Each brush head of the robot swings up and down on two arms. This is the pin that an arm swings on.

It goes through a fork 30 mm wide over its cheeks, with reamed 10 mm holes. Between the cheeks is a 14.4 mm gap with the arm in it, whose polymer bushes have a 10.04 bore. The pin is pushed in from the outboard side, where there is plenty of space, and has to stay put through years of shaking. It must still come out when the bushes are worn.

If the robot runs into a parapet with both motors at their peak, a pin sees about 350 N. The place is wet with dirty wash water. Four per robot, so 1,200 a year.

Wash water and polymer bushes call for a smooth pin that won't rust, so it is turned from stainless 303 and passivated.

The shank is 9.96, which slides into the 10 mm cheeks and turns easily in the bushes. A head 12 across and 22 long stops it on the outboard side. On the other side a groove, 8 in diameter and 1.1 wide, takes a standard 1 mm clip. It begins 30.2 from the head, so the pin has only a little end play over the 30 mm fork, and pulling off the clip frees it. Beyond the groove, 2.5 mm of full diameter back the clip up.

Strength isn't critical. With 350 N shared by two cheeks, the pin bends with about 1.3 N m, or 14 MPa. The groove lies outside the fork, where the pin doesn't bend.

The model, in CadQuery:

```python
"""Pivot pin."""

import cadquery as cq

EDGE = 0.5
PIVOT_D = 10
FORK_W = 30

head = cq.Workplane("XY").circle(12 / 2).extrude(22).edges("%CIRCLE").chamfer(EDGE)

shank = (
    cq.Workplane("XY", origin=(0, 0, -FORK_W - 3.8))
    .circle((PIVOT_D - 0.04) / 2)
    .extrude(FORK_W + 3.8)
    .faces("<Z")
    .edges()
    .chamfer(EDGE)
)

groove = (
    cq.Workplane("XY", origin=(0, 0, -FORK_W - 3.8 + 2.5))
    .circle(PIVOT_D)
    .circle(8 / 2)
    .extrude(1.1)
)

result = head.union(shank).cut(groove)
```
